When a reception robot backs into its charging dock, a sprung pin presses on this part and feeds it 5 A at 24 V. It sits on the outside of a 3 mm plastic wall, in a 6.6 mm hole square to the surface; the wall is gently curved, about 275 mm in radius. Counted inward from the wall's inner face, there must be room for a 1.6 mm washer, a 3 mm M6 nut, a 0.8 mm ring terminal and a second 3 mm nut. The pin may land up to 8 mm off centre and rubs at every docking. Indoors, 300 a year.

Off-centre docking sets the head: 20 mm across with a 0.5 mm chamfer leaves a flat of 9.5 mm radius, so a pin 8 mm out still lands on it. The head is 3 mm thick.

I turn head and stud in one piece from brass C360, which conducts well and cuts cleanly, and nickel plate it against tarnish. The stud is M6 and 13 mm long. Wall, washer, terminal and two nuts add up to 11.4 mm, and the wall's curve takes a little more, so over a millimetre of stud still shows.

Behind the head a 4.6 mm neck, 2 mm long, gives the threading tool its run-out and lies inside the wall. It is the thinnest section, 16.6 mm², and at 5 A carries only 0.3 A/mm².

The model, in CadQuery:

```python
"""Dock contact. Its z = 0 is the wall's outer face, on which the head sits; the stud points inward, along -z."""

import cadquery as cq

LEAD_IN = 0.5
CONTACT_D = 20
CONTACT_T = 3
CONTACT_STUD = 13
CONTACT_STEPS = [(6, -CONTACT_STUD, -2), (4.6, -2, 0), (CONTACT_D, 0, CONTACT_T)]


def stepped(steps):
    """The outline (r, z) of turned steps (diameter, from z, to z), with a chamfer on each corner that stands out by more than 1 mm."""
    points = []
    for k, (d, z0, z1) in enumerate(steps):
        start = k == 0 or d - steps[k - 1][0] > 4 * LEAD_IN
        end = k == len(steps) - 1 or d - steps[k + 1][0] > 4 * LEAD_IN
        points += [(d / 2 - LEAD_IN, z0), (d / 2, z0 + LEAD_IN)] if start else [(d / 2, z0)]
        points += [(d / 2, z1 - LEAD_IN), (d / 2 - LEAD_IN, z1)] if end else [(d / 2, z1)]
    return points


result = (
    cq.Workplane("XZ")
    .polyline([(0, -CONTACT_STUD), *stepped(CONTACT_STEPS), (0, CONTACT_T)])
    .close()
    .revolve(360, (0, 0), (0, 1))
)
```
